- Removable front of a liquid-handling instrument; the user takes it off to reach the pump. Solvent splashes it.
- Measured in mm from the case's left side and lower edge.
- Covers an opening from x 28 to 292 and z 9 to 171. In its corners, below z 30 and above z 158, the case keeps ears 23 wide, which hold the screws' threads and the pins' holes. On the left, from z 146 to 160, a notch runs out to x 16; it stays partly open, to lift the panel by.
- Case threads: M4 at x 44 and 276, z 20 and 168.
- Eight soft lines, 3.2 across, pass through at 26.5 pitch about x 160, at z 151, climbing outward at 22°.
- An outlet shelf bolts to the front with M3 screws at x 54, 160 and 266, z 117. Each of its eight couplings is pushed in and pulled out with about 10 N.
- Two hanging pins are joined to the back at x 32 and 288, z 168, where the case has 6 mm holes for them, and must not show in front.
- Yearly need: 200.

Splashes and daily handling call for bare stainless steel, with no paint to chip. The panel is laser-cut from 3 mm satin 304 sheet, deburred and passivated. It stays flat, so it needs no brake work.

At 282 × 170 mm it overlaps the opening by 9 mm at the sides and 4 mm at top and bottom. Only at the notch does its left edge, at x 19, leave 3 mm open. Four 4.5 mm holes take the M4 screws.

The line holes are 5 mm. A 3.2 mm line that climbs at 22° through 3 mm of sheet needs 3.2/cos 22° + 3 × tan 22° = 4.7 mm, so it passes without being pinched.

Three 4.2 mm holes take press-in M3 nuts, so the shelf can be screwed on from the front. The nuts must be of the hardened kind for stainless sheet; ordinary ones don't bite into 304. The hanging pins get no holes: they are welded to the back, and the face stays whole.

The model, in build123d:

```python
"""Front panel, lying flat with its back on Z = 0.

X runs from the case's left side, and Y upward from the ground, 10 mm below the case's lower edge.
"""

from build123d import *

WIDTH = 320
FOOT_H = 7
BASE_T = 3
MID = WIDTH / 2
FLOOR = FOOT_H + BASE_T
CLEAR = {3: 3.4, 4: 4.5, 5: 5.5}
CLINCH_HOLE = {3: 4.2, 4: 5.4, 5: 6.4}
PANEL_W, PANEL_H, PANEL_T, PANEL_Z = 282, 170, 3, FLOOR + 90
THUMB_XS, THUMB_HIGH, THUMB_LOW = (MID - 116, MID + 116), FLOOR + 168, FLOOR + 20
SHELF_Z = FLOOR + 131
SHELF_SCREWS = [(MID + x, SHELF_Z - 14) for x in (-106, 0, 106)]
CHANNELS = 8
LOOP_PITCH = 26.5
LOOP_Z = FLOOR + 151
LOOP_HOLE = 5
LOOP_XS = [MID + (i - (CHANNELS - 1) / 2) * LOOP_PITCH for i in range(CHANNELS)]


def drill(plane, places, diameter, depth):
    """Flat-bottomed holes into the piece being built, against the plane's normal."""
    with BuildSketch(plane) as holes:
        with Locations(*places):
            Circle(diameter / 2)
    extrude(holes.sketch, amount=-depth, mode=Mode.SUBTRACT)


with BuildPart() as panel:
    with BuildSketch():
        with Locations((MID, PANEL_Z)):
            RectangleRounded(PANEL_W, PANEL_H, 3)
    extrude(amount=PANEL_T)
    face = Plane.XY.offset(PANEL_T)
    drill(face, [(x, z) for x in THUMB_XS for z in (THUMB_HIGH, THUMB_LOW)], CLEAR[4], PANEL_T)
    drill(face, [(x, LOOP_Z) for x in LOOP_XS], LOOP_HOLE, PANEL_T)
    drill(face, SHELF_SCREWS, CLINCH_HOLE[3], PANEL_T)

result = panel.part
```
